Police lights on a toy car's roof: a cover is needed over a small LED strip, to let its red and blue light through and keep fingers off it.

Datum: middle of the flat seat on the roof; x along the beacon, z outward; mm.

- Seat: 36.6 x 10.2.
- Two holes in the seat at x ±13, 2.5 wide and 4.4 deep.
- LED strip: 31 x 6 x 0.8, lying on the seat, with 2.5 holes at x ±13. The cover must also hold it down.
- The strip's LEDs face outward; its socket goes through the roof.
- The car is dropped and handled by children, so there must be no sharp edges and no splinters.
- It stays on for the toy's life.
- 200,000 a year.

It has to be clear and must not splinter when the car lands on its roof, which points to polycarbonate rather than acrylic or polystyrene. It is injection moulded in a polished mould.

The lens is a hollow cap, 36 x 9.6 mm, just inside the seat's edge, and 5.4 mm high. Its walls are 1.3 mm. That leaves 0.5 mm beside the strip and 3.3 mm above it for the LEDs. The sides lean 3° to release from the polish, and the top edges are rounded to 1.4 mm for the child's hand.

Two posts inside do the locating and clamping. Each is 3.4 mm wide down to the strip's face, wider than the strip's 2.5 mm hole, so its shoulder holds the strip on the seat. From there a 2.4 mm peg passes through strip and seat and goes 1.7 mm into the roof. Cement on the pegs keeps the lens on for good without a visible fastener.

CAD program (FreeCAD, mm):

```python
"""Beacon lens."""

import math
import FreeCAD as App
import Part
from FreeCAD import Vector

DRAFT = 1
PEG_D = 2.4
STRIP = (31, 6, 0.8)
STRIP_HOLE_X = 13
BEACON = (36, 9.6, 5.4)


def outline(width, depth, radius, level):
    """The wire of a centred rectangle, with its corners rounded."""
    u, v = width / 2 - radius, depth / 2 - radius
    arcs = [
        Part.makeCircle(radius, Vector(x, y, level), Vector(0, 0, 1), 90 * k, 90 * (k + 1))
        for k, (x, y) in enumerate([(u, v), (-u, v), (-u, -v), (u, -v)])
    ]
    edges = []
    for k, arc in enumerate(arcs):
        following = arcs[(k + 1) % 4]
        edges += [arc, Part.makeLine(arc.Vertexes[-1].Point, following.Vertexes[0].Point)]
    return Part.Wire(edges)


def prism(width, depth, radius, start, end, draft=DRAFT):
    """An outline drawn out from one level to another, narrowing by its draft."""
    by = (end - start) * math.tan(math.radians(draft))
    return Part.makeLoft([
        outline(width, depth, radius, start),
        outline(width - 2 * by, depth - 2 * by, radius - by, end),
    ], True, True)


def boss(x, d, start, end, draft=DRAFT):
    """A round boss, d across at its free end (start), growing toward its root."""
    length = end - start
    root = d / 2 + length * math.tan(math.radians(draft))
    return Part.makeCone(d / 2, root, length, Vector(x, 0, start))


def make_beacon_lens():
    """Origin in the middle of its seat, z outward from the roof."""
    width, depth, height = BEACON
    lens = prism(width, depth, 2.4, 0, height, 3)
    lens = lens.makeFillet(1.4, [e for e in lens.Edges if e.CenterOfMass.z > height - 0.01])
    lens = lens.cut(prism(width - 2 * 1.3, depth - 2 * 1.3, 2.4 - 1.3, 0, height - 1.3, 3))
    for x in (STRIP_HOLE_X, -STRIP_HOLE_X):
        lens = lens.fuse(boss(x, PEG_D + 1, STRIP[2], height - 1))
        lens = lens.fuse(Part.makeCylinder(PEG_D / 2, STRIP[2] + 1.7, Vector(x, 0, -1.7)))
    return lens.removeSplitter()


result = make_beacon_lens()
Part.show(result)
```
